A tug drives in under a trolley and may arrive 35 mm off line. Two rails, one each side, must bring it to the middle and then hold it straight.

The datum is on the floor under the trolley's centre, with y along the travel. The tug carries rollers whose outer faces are 262 mm either side of its centre line, between 258 and 270 mm above the floor. Once it is coupled, roller pairs at y -165, -65 and 165 must run between parallel faces, with 2 to 4 mm of play a side. The tug may enter from either end. Its shell is 500 mm wide and 258 mm high. Tail first, a roller pair leads; nose first, the upper part of the shell runs about 140 mm ahead of the first rollers.

The rails hang from steel cross beams at y -250 and 250, whose underside is 312 mm up. Welded hangers 37 mm long put the rails' top at 275 mm. The trolley's legs begin 364 mm from the centre line, and its deck ends at y 325 either way. A side push of 150 N is normal; bumps happen. Forty trolleys a year make 80 rails.

Straight in the middle and open at both ends: that is one bar with two bends. I use 30 x 12 mm flat bar in S235, bent on edge, because its flat side gives the rollers a proper track, and a bend has no joint for them to bump over. A rail weighs 1.8 kg.

The knees lie 195 mm either side of the middle. With a 90 mm bend radius, three times the bar's width, the outer edge stretches by 17%, which S235 takes cold. The straight runs 179 mm each way and covers the rollers at 165. Set with its inner face 265 mm from the centre line, the rail leaves 3 mm of play.

The ends turn out by 20 degrees for 118 mm. Their inner edges then stand about 306 mm from the centre line, so a tug can come 44 mm off line, from either end, and still be caught by its rollers. They end about 311 mm from the middle, under the deck and clear of the legs.

The bar is only 12 mm high because, nose first, the shell comes ahead of the rollers. A square 30 mm tube under the same hangers would reach 13 mm below the shell's top, and a tug more than 15 mm off line, where 35 is asked, would rub its painted sheet on it before a roller touched. The bar's underside is 263 mm up, so the shell passes 5 mm beneath it. The rollers, 35 mm off, reach out to 297 mm and enter the mouth with 9 mm to spare.

The bar overlaps the rollers by 7 mm in height. Both have eased edges, so 4 mm of flat meets flat. An uneven floor may thus lift the tug by up to 5 mm against the rails before the shell touches, or drop it by up to 4 before the flats part.

Between supports 500 mm apart, 150 N makes 19 N m, or 10 MPa. The rest is reserve for bumps. Both sides use the same rail, turned round.

The model, in build123d:

```python
"""Guide rail. Its middle runs along y; the ends flare toward +x.
The origin lies in line with the bar's middle, 280 mm from the trolley's centre line and 260 mm above the floor."""

import math
from build123d import *

GUIDE_W, GUIDE_H, GUIDE_EDGE = 30, 12, 1  # flat bar, with its edges eased
GUIDE_RISE = 15  # the bar's top, over the origin; its underside clears the tug's shell by 5
GUIDE_KNEE = 195
GUIDE_FLARE = 20
GUIDE_END = 118
GUIDE_BEND = 90


def bar_section():
    """Its x points up."""
    with BuildSketch(mode=Mode.PRIVATE) as section:
        with Locations((GUIDE_RISE, 0)):
            RectangleRounded(GUIDE_H, GUIDE_W, GUIDE_EDGE, align=(Align.MAX, Align.CENTER))
    return section.sketch


out, on = (GUIDE_END * f(math.radians(GUIDE_FLARE)) for f in (math.sin, math.cos))
with BuildPart() as rail:
    with BuildLine() as path:
        FilletPolyline((out, -GUIDE_KNEE - on), (0, -GUIDE_KNEE), (0, GUIDE_KNEE), (out, GUIDE_KNEE + on), radius=GUIDE_BEND)
    with BuildSketch(Plane(path.line @ 0, x_dir=(0, 0, 1), z_dir=path.line % 0)):
        add(bar_section())
    sweep()

result = rail.part
```
